When a pool cleaner is lifted out, its debris tray empties through two drains, and over each one this sheet must hold back sand of 0.2 mm while the water runs off. A plastic frame 48 x 34 mm outside, with a 40 x 26 mm opening and one bar across its middle, is moulded round the sheet. The sheet lies flush with the frame's underside, which is screwed down onto a rim in the tray, 46 x 32 mm outside and 42 x 28 mm inside. With the cleaner hung up by its rear end, the water above it is up to about 260 mm deep; it is chlorinated and full of leaves and grit, and 60,000 sheets are needed a year.

Sand of 0.2 mm calls for a mesh of 180 micron. I choose woven polyester monofilament, 0.3 mm thick: it doesn't rot or rust in pool water, and it survives the hot plastic of the frame.

The load is small. Water 260 mm deep presses with 2.6 kPa, about 2.7 N over the whole opening, and the frame's bar halves the opening. So the sheet needs no backing.

Its outline is a plain rectangle of 45 x 31 mm with 4.5 mm corners. That puts 2.5 mm of mesh inside the frame all round, where the plastic flows through the weave and grips it, and leaves 1.5 mm of solid plastic outside it, so no cut thread reaches the frame's outer edge. On the underside the cut edge lies bare, but the tray's rim covers it, as it reaches 0.5 mm further out. A steel-rule die cuts it from the roll in one stroke. The shape is the same either way up and either way round, so it can't be laid in the mould wrongly.

CAD program (FreeCAD, mm):

```python
"""Drain mesh. The drain screen's mesh of 180 micron."""

import FreeCAD as App
import Part
from FreeCAD import Vector

SCREEN_W = 42
SCREEN_L = 28
MESH_T = 0.3


def screen_outline(grow):
    """The half width, half length and corner radius of the screen, grown all round."""
    return SCREEN_W / 2 + grow, SCREEN_L / 2 + grow, 3 + grow


half_u, half_v, radius = screen_outline(1.5)
mesh = Part.makeBox(2 * half_u, 2 * half_v, MESH_T, Vector(-half_u, -half_v, 0))
corners = [e for e in mesh.Edges if e.BoundBox.ZLength > MESH_T / 2]
mesh = mesh.makeFillet(radius, corners)

result = mesh
Part.show(result)
```
